- Encloses the drive side of a small belt conveyor, where people can reach it. Datum: mid-length (y), roller axis (z), and the cover's open rim (x 0, outward positive).
- Plate to be enclosed: 545 × 141 mm, centred at z −17.
- Running pulleys, 42 mm across at y 136 and 55 mm across at y 241, both at z 0, reach x 16. A fixed post at y 202, z 0 reaches x 17; sensors at y ±205, z 43 reach x 17.2.
- End blocks with M3 threads at x 9.5: at the −y end z −48 and −14, at the +y end z −48. Their end faces lean inward by 3° toward +x.
- At the −y end a belt-tension screw, x 9.5, z 0, must be set with a 4 mm hexagon key while the cover is on.
- Hands push on it; it must never touch the pulleys.
- Dry hall; 600 a year.

This is a long shallow tray with one open side. It is pressed from 2 mm deep-drawing steel DC04, then trimmed, deburred, drilled and painted, and weighs 1.6 kg. Vacuum-formed PC-ABS would need only a simple mould, but is too soft for the pushes below. The punch and die cost more, but at 600 a year they spare the welding and grinding of four round corners on each cover.

The cover is 550 × 146 mm and 22 mm deep, with a 2 mm wall. Its inside, 546 × 142 mm at the rim, goes over the plate with 0.3 to 0.5 mm all round. The sides lean by 3°, which frees it from the punch and lays its ends flat on the end blocks. Steel gives less than plastic there, so the inside length is held to between 0 and 0.4 mm over size, and the screws draw the ends in.

Inside, the depth is 20 mm, so the face runs 4 mm clear of the pulleys and 2.8 mm clear of the sensors. The post is there to take a push near the pulleys. Its designer is asked to make it 2 mm longer, to x 19, which leaves it 1 mm clear of the face.

A push of 250 N right over a pulley sets the material and the depth. The pulley at y 136 lies 66 mm from the post, and a face of 2 mm PC-ABS, 142 mm wide, would bend 2 mm there under about 30 N, even with its edges held fast. Steel is some 90 times as stiff: it bends 2 × 250 / 30 / 90 = 0.2 mm, or at most 0.6 mm if its edges can turn. But the +y end has a single screw, at z −48, and the cover tilts about it until the post stops the face. A push over the upper edge of the larger pulley, 76 mm above that screw, puts 250 × 76 / 48 = 400 N on the post, where the face gives 0.6 × 400 / 250 = 1.0 mm. That makes 2.0 mm at the post, and 2.0 × 76 / 48 = 3.2 mm over that edge. In all, the face comes in by up to 3.8 mm: too much for a gap of 2 mm, but 0.2 mm less than this one. A post that still ends at x 17 would let the face tilt in by 3 × 76 / 48 = 4.8 mm there, so the cover must not be fitted before the post is longer. At z 43 the tilt can reach 2.0 × 91 / 48 = 3.8 mm, so a hard push also lands on the sensor at y 205, 2.8 mm away. A hard push right over a pulley is still to be tested, and so is whether the sensor bears it.

Three 3.4 mm holes in the end walls take the screws, so the large outer face stays plain. A 7 mm hole at the −y end lets the key reach the tension screw, once its lock nut has been slackened with the cover off. The outer edges are rounded by 6 mm, for hands and for forming.

The model, in FreeCAD:

```python
"""Left rail cover.

Here x, y and z run along the brief's y, z and x. The origin lies on the rim's plane, at the brief's y 0 and z -17.
"""

import math
import FreeCAD as App
import Part
from FreeCAD import Vector

CLEAR = {3: 3.4, 4: 4.5, 5: 5.5, 6: 6.6, 8: 9}  # clearance holes, ISO 273
DRAFT = 3
RAIL_X, RAIL_L, RAIL_H, RAIL_R, RAIL_DEPTH = 272, 550, 146, 14, 22  # so deep that a pushed face stays off the pulleys, once the post reaches the brief's x 19
RAIL_MID = -17
COVER_SCREW_Z = (-48, -14)
RAIL_WALL, RAIL_EDGE = 2, 4  # steel sheet, and the inner radius to which it is pressed
PLATE_X, PLATE_T = 249, 4
CAVITY_X = PLATE_X + PLATE_T
BLOCK_T = 13
TAKE_UP_X = CAVITY_X + BLOCK_T / 2


def rounded_rectangle(width, height, radius, z):
    """A centred wire with rounded corners at height z."""
    x, y = width / 2, height / 2
    a, b = x - radius, y - radius
    up = Vector(0, 0, 1)
    return Part.Wire([
        Part.makeLine(Vector(x, -b, z), Vector(x, b, z)),
        Part.makeCircle(radius, Vector(a, b, z), up, 0, 90),
        Part.makeLine(Vector(a, y, z), Vector(-a, y, z)),
        Part.makeCircle(radius, Vector(-a, b, z), up, 90, 180),
        Part.makeLine(Vector(-x, b, z), Vector(-x, -b, z)),
        Part.makeCircle(radius, Vector(-a, -b, z), up, 180, 270),
        Part.makeLine(Vector(-a, -y, z), Vector(a, -y, z)),
        Part.makeCircle(radius, Vector(a, -b, z), up, 270, 360),
    ])


def pan(width, height, radius, depth, edge, below=0.0):
    """A drafted block on z = 0 with a rounded top edge; below carries its sides on downward."""
    grow = below * math.tan(math.radians(DRAFT))
    shrink = depth * math.tan(math.radians(DRAFT))
    bottom = rounded_rectangle(width + 2 * grow, height + 2 * grow, radius + grow, -below)
    top = rounded_rectangle(width - 2 * shrink, height - 2 * shrink, radius - shrink, depth)
    solid = Part.makeLoft([bottom, top], True, True)
    return solid.makeFillet(edge, [e for e in solid.Edges if e.CenterOfMass.z > depth - 0.01])


RAIL_ROOM = (RAIL_L - 2 * RAIL_WALL, RAIL_H - 2 * RAIL_WALL, RAIL_R - RAIL_WALL, RAIL_DEPTH - RAIL_WALL, RAIL_EDGE)
RAIL_RIM_X, LEAN = RAIL_X - RAIL_DEPTH, math.tan(math.radians(DRAFT))


def rail_seats(side):
    """The screws in a cover's end walls: two at the belt-tension screw's end, one at the other."""
    depth = TAKE_UP_X - RAIL_RIM_X
    return [(Vector(end * (RAIL_L / 2 - depth * LEAN), z - RAIL_MID, depth), Vector(end, 0, LEAN))
            for end, heights in ((-side, COVER_SCREW_Z), (side, COVER_SCREW_Z[:1])) for z in heights]


def hole(radius, depth, place, axis):
    """A drill that reaches depth to either side of place."""
    reach = Vector(axis).normalize() * depth
    return Part.makeCylinder(radius, 2 * depth, place - reach, axis)


side = 1

cover = pan(RAIL_L, RAIL_H, RAIL_R, RAIL_DEPTH, RAIL_EDGE + RAIL_WALL)
cover = cover.cut(pan(*RAIL_ROOM, 1))
for place, axis in rail_seats(side):
    cover = cover.cut(hole(CLEAR[3] / 2, 2 * RAIL_WALL, place, axis))
key = Vector(-side * RAIL_L / 2, -RAIL_MID, TAKE_UP_X - RAIL_RIM_X)  # for the belt-tension screw's key
cover = cover.cut(hole(3.5, 2 * RAIL_WALL, key, Vector(1, 0, 0)))

result = cover
Part.show(result)
```
